Between a motor's stack of stator sheets and its front casting sits one part that gives the casting a true seat.

Measured from the shaft axis:
- Sheets: a cross 191 mm over its arms, arms 130 mm wide, corners R6 outside and R8 inside. The outside of the joint must be flush.
- Casting: a spigot 179.95 mm across and 2.5 mm long, which must run true to the stator's bore and not touch the sheets.
- The winding head, 172 mm across, passes through.
- Four M8 bolts at (85.5, 53), repeated every 90°, clamp the joint with 7.5 kN each.
- One 5 mm pin at (89, 38) sets the angle.
- The part becomes one body with the sheets and carries 80 Nm.
- 6,000 are needed yearly.

The seat must be true to a stack that exists only once its sheets are joined. So the ring is stamped from S235, which welds readily to the sheets, and its face and 180 mm bore are finished afterwards. Cut to size beforehand, a ring only 5.2 mm wide at the inner corners could pull out of round in welding.

At 3 mm it is half a millimetre thicker than the spigot is long, so the casting lands on the ring's face and not on the sheets. A 0.5 mm lead-in guides the spigot.

The outline repeats that of the sheets. The bolts get 9 mm holes and the pin a 5.3 mm one, which leaves 3.9 mm of steel outside it. The outer edge at the joint is broken by 0.4 mm.

CAD program (FreeCAD, mm):

```python
"""Front stack ring. Z runs along the shaft, zero at the motor's mounting face; the joint face lies at z = -37 and looks to +Z, toward the front casting."""

import FreeCAD as App
import Part
from FreeCAD import Vector
from math import cos, radians, sin, sqrt

Z_STACK_FRONT = -37
BODY_HALF, ARM_HALF, ARM_R, NOTCH_R = 95.5, 65, 6, 8
TIE_BOLT_AT = (85.5, 53)
TIE_HOLE_D = 9
STACK_RING_T, SEAM = 3, 0.4  # the ring's broken edge is the seam that runs round the body
SPIGOT_D = 180
DOWEL_AT = (89, 38)
DOWEL_HOLE_D = 5.3
LEAD_IN = 0.5


def polar(r, angle):
    return r * cos(radians(angle)), r * sin(radians(angle))


def turned(point, angle):
    x, y = point
    c, s = polar(1, angle)
    return x * c - y * s, x * s + y * c


def four(*points):
    """These points in each of the four arms."""
    return [turned(p, 90 * k) for k in range(4) for p in points]


TIE_BOLTS = four(TIE_BOLT_AT)


def rounded(corners, z):
    """A face at height z through square corners (x, y, radius)."""
    points = [Vector(x, y, z) for x, y, r in corners]
    arcs = []
    for i, (x, y, r) in enumerate(corners):
        p = points[i]
        back = (points[i - 1] - p).normalize()
        ahead = (points[(i + 1) % len(points)] - p).normalize()
        middle = p + (back + ahead) * (r * (1 - sqrt(0.5)))
        arcs.append(Part.Arc(p + back * r, middle, p + ahead * r).toShape())
    edges = []
    for i, arc in enumerate(arcs):
        following = arcs[(i + 1) % len(arcs)]
        edges.append(arc)
        edges.append(Part.makeLine(arc.valueAt(arc.LastParameter), following.valueAt(following.FirstParameter)))
    return Part.Face(Part.Wire(edges))


def fourfold(*corners):
    return [(*turned(c[:2], 90 * k), c[2]) for k in range(4) for c in corners]


def spun(corners):
    """A solid of revolution about Z through corners (r, z)."""
    points = [Vector(r, 0, z) for r, z in corners]
    face = Part.Face(Part.makePolygon(points + points[:1]))
    return face.revolve(Vector(0, 0, 0), Vector(0, 0, 1), 360)


def cross_corners():
    half, arm = BODY_HALF, ARM_HALF
    return fourfold((half, arm, ARM_R), (arm, arm, NOTCH_R), (arm, half, ARM_R))


def edges_at(part, z):
    return [e for e in part.Edges if all(abs(v.Z - z) < 1e-3 for v in e.Vertexes)]


z_joint = Z_STACK_FRONT

r, z_iron = SPIGOT_D / 2, z_joint - STACK_RING_T
stack_ring = rounded(cross_corners(), z_iron).extrude(Vector(0, 0, STACK_RING_T))
stack_ring = stack_ring.makeChamfer(SEAM, edges_at(stack_ring, z_joint))
stack_ring = stack_ring.cut(spun([(0, z_iron), (r, z_iron), (r, z_joint - LEAD_IN), (r + LEAD_IN, z_joint), (0, z_joint)]))
for d, points in ((TIE_HOLE_D, TIE_BOLTS), (DOWEL_HOLE_D, [DOWEL_AT])):
    for x, y in points:
        stack_ring = stack_ring.cut(Part.makeCylinder(d / 2, STACK_RING_T + 2, Vector(x, y, z_iron - 1)))

result = stack_ring
Part.show(result)
```
